People lean on scales. This part stands under a corner of the weighing plate and catches it before the load cell bends too far.

Datum is the top face of the scale's aluminium base. The base is 20 mm thick and has an M8 thread right through it, 80 mm off the middle both ways. The weighing plate's underside is 38 mm above the datum. In normal weighing nothing may touch; the gap should be 0.5 mm, and we set it on the bench. It must then stay set, and a standard M8 nut, 6.8 mm high, is at hand for that.

The worst load is 675 N straight down on one piece, when somebody leans on the plate's outer corner. Ink and water run in here. Each scale takes two of these, so 80 a year.

A gap of 0.5 mm that is set by hand calls for a screw, so post and stud are one turned piece of 304, passivated against the wet.

The M8 thread runs from 12 mm below the datum to 8 mm above it. Twelve millimetres hold in the base, and the nut locks on the part above. A relief of 6 mm diameter follows, so the thread can be cut cleanly up to the barrel. It is also the weakest section: 675 N / 28.3 mm² = 24 MPa, which would be little if the load came down the middle. But a plate that is leaned on at its corner tilts, and would bear on the rim of a flat top, 8 mm off the axis. That would add 675 N × 8 mm / 21.2 mm³ = 255 MPa of bending, 279 MPa in all, and soft 304 yields at about 200 MPa. So the top is domed.

Above it the barrel is 18 mm thick, easy to turn with the fingers while the gap is felt. But fingers can't hold a smooth, round barrel against the nut: as the nut is tightened it would drag the post along, and 0.4 of a turn lowers the post by 0.5 mm and doubles the gap. So the barrel has two milled flats for a second spanner, 15 mm across, from 14 to 22 mm above the datum.

Its top is a dome of 100 mm radius with its crown at 37.5 mm. With the plate tilted by 1° the load then lies only 1.75 mm off the axis, and the relief sees 24 + 56 = 80 MPa. The dome presses on the aluminium with about 350 MPa at its middle; 6061-T6 begins to dent at about 440 MPa. The soft 304 of the dome itself begins at about 1.6 × 200 = 320 MPa, so the worst load flattens the crown a little. But it presses dome and plate together by only 0.01 mm in all, so the lasting part is less than that, and the 0.5 mm gap stays set. The edge is chamfered by 1 mm.

CAD program (OpenSCAD, mm):

```openscad
// Corner post.

$fn = 96;

SCALE_BASE_H = 20;
SHIM_T = 8;
CELL = [130, 30, 22];  // single-point load cell
STOP_GAP = 0.5;
LOAD_PLATE_Z = SCALE_BASE_H + 2 * SHIM_T + CELL[2];
STOP_H = LOAD_PLATE_Z - SCALE_BASE_H - STOP_GAP;
STUD_RELIEF_D = 6;
STUD_RELIEF_Z = [8, 11];
LEAD_IN = 0.5;
FLATS = 15;  // for the spanner that holds the post while its nut is tightened
FLATS_Z = [14, 22];
DOME_R = 100;  // a tilted plate bears on the dome near the axis
DOME_EDGE = 8;
DOME_H = DOME_R - sqrt(pow(DOME_R, 2) - pow(DOME_EDGE, 2));  // from the dome's edge up to its crown
DOME_STEPS = 8;

// The M8 stud under an overload stop, from the base's top face.
function stop_stud() = [
    [0, -12], [3.2, -12], [4, -11.2], [4, STUD_RELIEF_Z[0]],
    for (z = STUD_RELIEF_Z) [STUD_RELIEF_D / 2, z]
];

// The dome's arc, from its edge to its crown.
function dome() = [
    for (i = [DOME_STEPS:-1:0])
        let (a = asin(DOME_EDGE / DOME_R) * i / DOME_STEPS)
        [DOME_R * sin(a), STOP_H - DOME_R * (1 - cos(a))]
];

module post() {
    difference() {
        rotate_extrude()
            polygon(concat(
                stop_stud(),
                [
                    [8.5, STUD_RELIEF_Z[1]],
                    [9, STUD_RELIEF_Z[1] + LEAD_IN],
                    [9, STOP_H - DOME_H - 1]
                ],
                dome()
            ));
        for (a = [0, 180])
            rotate([0, 0, a])
                translate([FLATS / 2, -9, FLATS_Z[0]])
                    cube([9, 18, FLATS_Z[1] - FLATS_Z[0]]);
    }
}

post();
```
